How does the user lock a drone's leg in its socket with one hand? That is this part's job: push up, turn a quarter turn, feel a click. It stays on the leg when the leg is off.

Heights are from the socket's mouth, up the leg's axis. The socket is 27 mm outside. Two opposed entry slots lead up to quarter-turn grooves, between 10.95 and 14.3 mm, with their floor 11.7 mm from the axis. In line with the end of one groove, a 2 mm wide upright slot, 0.8 mm deep, from the mouth to 9 mm up, is there for a detent. The bought ball plunger is 4 mm in diameter and 3.5 long.

Below the mouth the leg has a ring 26.8 mm across and 10 mm long, then its 20 mm tube. Two flats on the ring, 23.3 mm apart and in line with the entry slots, let lugs pass. The leg fits its socket either way round. A 20 x 1.5 mm O-ring lies under the ring and should be squeezed by a fifth.

Landing loads bypass this part; it carries the leg's 0.1 kg and snags. Mud and rain. 40,000 a year.

A cup does it: 27.1 mm bore, walls a little over 2 mm, and a 2.5 mm floor with a hole for the tube. The O-ring's push holds the lugs down in their grooves without rattle. The floor is drawn 11.15 mm below the mouth, and the lugs drop 0.05 mm before they rest, so the O-ring has 1.2 mm of room and is squeezed by a fifth. With the floor at 11.2 mm it would have 1.25 mm, and be squeezed by only a sixth.

The two lugs are 6 mm wide and 3 high, and reach 1.45 mm into the socket.

An 11 mm knob on the side does two jobs. The thumb turns the cup by it, and the ball plunger is pressed into it, 7 mm above the mouth, where the ball finds the socket's slot. But the two lugs go in either way round. With one slot, and the knob half a turn round, the cup would lock without a click, and only friction would keep it from turning back. So the socket's designer is asked for a second slot opposite the first, also 2 mm wide, 0.8 mm deep and up to 9 mm above the mouth. With it the cup clicks either way round, and needs no second plunger. The hole is 3.92 mm, so the plunger's knurl bites.

It is moulded in PA6-GF30 with a slide for the knob. The lugs' undersides cannot be reached from above, so steel fingers come up through two notches in the floor. The sides of the notches and of the reliefs above them lean at 3.5 degrees, and their backs at 0.6. Behind them the wall thins to 1.4 mm at the floor and 1 mm at its lower edge.

The part in build123d (millimetres):

```python
"""Leg collar."""

from math import atan2, copysign, cos, radians, tan
from build123d import *

DRAFT = 1.5
BORE_DRAFT = 0.6
SHUT_OFF = 3.5  # the lean of an edge at which a mould's halves shut on each other
DETENT = (4, 3.5)
DETENT_HOLE = DETENT[0] - 0.08  # the knurl bites into the nylon
STRUT_D = 20
SOCKET_D = 27
CATCH_R = 11.7
CATCH_Z = 11
FERRULE_H = 10
KNOB_D, KNOB_X, KNOB_Z = 11, 23, 7
COLLAR_DETENT = 13.6
CUT = Mode.SUBTRACT
ALONG, FRONT = Plane.YZ, Plane.XZ  # sketch planes that look along +x and along -y


def rect(w, h, r=0, x=0, y=0):
    return [(x + i * w / 2, y + j * h / 2, r) for i, j in ((-1, -1), (1, -1), (1, 1), (-1, 1))]


def outline(corners, z=0, inset=0, on=Plane.XY):
    """A sketch through rounded corners, inset from them, at height z over a plane."""
    points = [Vector(c[0], c[1], z) for c in corners]
    sense = copysign(1, sum(p.cross(q).Z for p, q in zip(points, points[1:] + points[:1])))
    bends = []
    for k, p in enumerate(points):
        a, b = (p - points[k - 1]).normalized(), (points[(k + 1) % len(points)] - p).normalized()
        turn = atan2(a.cross(b).Z, a.dot(b)) * sense
        p = p + Vector(-a.Y - b.Y, a.X + b.X) * (sense * inset / (1 + a.dot(b)))
        if len(corners[k]) < 3 or not corners[k][2]:
            bends.append([p])
            continue
        r = max(corners[k][2] - inset * copysign(1, turn), 0.2)
        reach = r * tan(abs(turn) / 2)
        bends.append([p - a * reach, p + (b - a).normalized() * (r / cos(turn / 2) - r), p + b * reach])
    edges = []
    for bend, following in zip(bends, bends[1:] + bends[:1]):
        if len(bend) == 3:
            edges.append(Edge.make_three_point_arc(*bend))
        if (following[0] - bend[-1]).length > 1e-5:
            edges.append(Edge.make_line(bend[-1], following[0]))
    return on.from_local_coords(Face(Wire(edges)))


def profile(corners):
    """The half section (radius, z) of a round piece."""
    return outline(corners, on=FRONT)


def prism(corners, z0, z1, draft=0, inset=0, on=Plane.XY, edge=0):
    """An outline extruded from z0 to z1, narrowing by the draft, with its far edge rounded."""
    near = outline(corners, z0, inset, on)
    if draft:
        far = outline(corners, z1, inset + abs(z1 - z0) * tan(radians(draft)), on)
        solid = Solid.make_loft([near.outer_wire(), far.outer_wire()], ruled=True)
    else:
        solid = Solid.extrude(near, on.z_dir * (z1 - z0))
    if edge:
        solid = solid.fillet(edge, solid.faces().sort_by(Axis(on.origin, on.z_dir * (z1 - z0)))[-1].edges())
    return solid


def peg(d, z0, z1, draft=0, at=(0, 0), on=Plane.XY):
    """A boss or hole of diameter d at z0, narrowing by the draft toward z1."""
    base = Plane(on.from_local_coords((*at, z0)), x_dir=on.x_dir, z_dir=on.z_dir * (z1 - z0))
    height = abs(z1 - z0)
    if draft:
        return Solid.make_cone(d / 2, d / 2 - height * tan(radians(draft)), height, base)
    return Solid.make_cylinder(d / 2, height, base)


COLLAR_FLOOR = -FERRULE_H - 1.15  # the lugs settle by 0.05, which leaves the O-ring 1.2


def collar_windows(more=0):
    """The reliefs, and the notches in the floor, through which the lugs are moulded."""
    reach = (CATCH_Z, COLLAR_FLOOR - 2.5)
    return [prism(rect(7, 6, 0, s * SOCKET_D / 2), *reach, -SHUT_OFF) & peg(SOCKET_D + 0.8 + more, *reach, -BORE_DRAFT) for s in (-1, 1)]


bore, top, end = SOCKET_D / 2 + 0.05, CATCH_Z + 3, COLLAR_FLOOR - 2.5
with BuildPart() as collar:
    revolve(profile([(bore + 0.26, top), (bore + 2.3, top), (bore + 2, COLLAR_FLOOR), (bore + 1.6, end), (STRUT_D / 2 + 0.2, end),
                     (STRUT_D / 2 + 0.2, COLLAR_FLOOR), (bore, COLLAR_FLOOR)]), Axis.Z)
    add(peg(KNOB_D, bore + 0.6, KNOB_X, DRAFT, (0, KNOB_Z), ALONG))  # thumb knob, which holds the detent
    fillet(collar.faces().sort_by(Axis.X)[-1].edges(), 1.2)
    add([prism(rect(2, 6, 0, s * (CATCH_R + 1.35)), CATCH_Z, top) for s in (-1, 1)])  # bayonet lugs
    add([*collar_windows(), peg(DETENT_HOLE, bore - 1, KNOB_X, at=(0, KNOB_Z), on=ALONG)], mode=CUT)
    add(peg(6, KNOB_X, COLLAR_DETENT + DETENT[1], DRAFT, (0, KNOB_Z), ALONG), mode=CUT)

result = collar.part
```
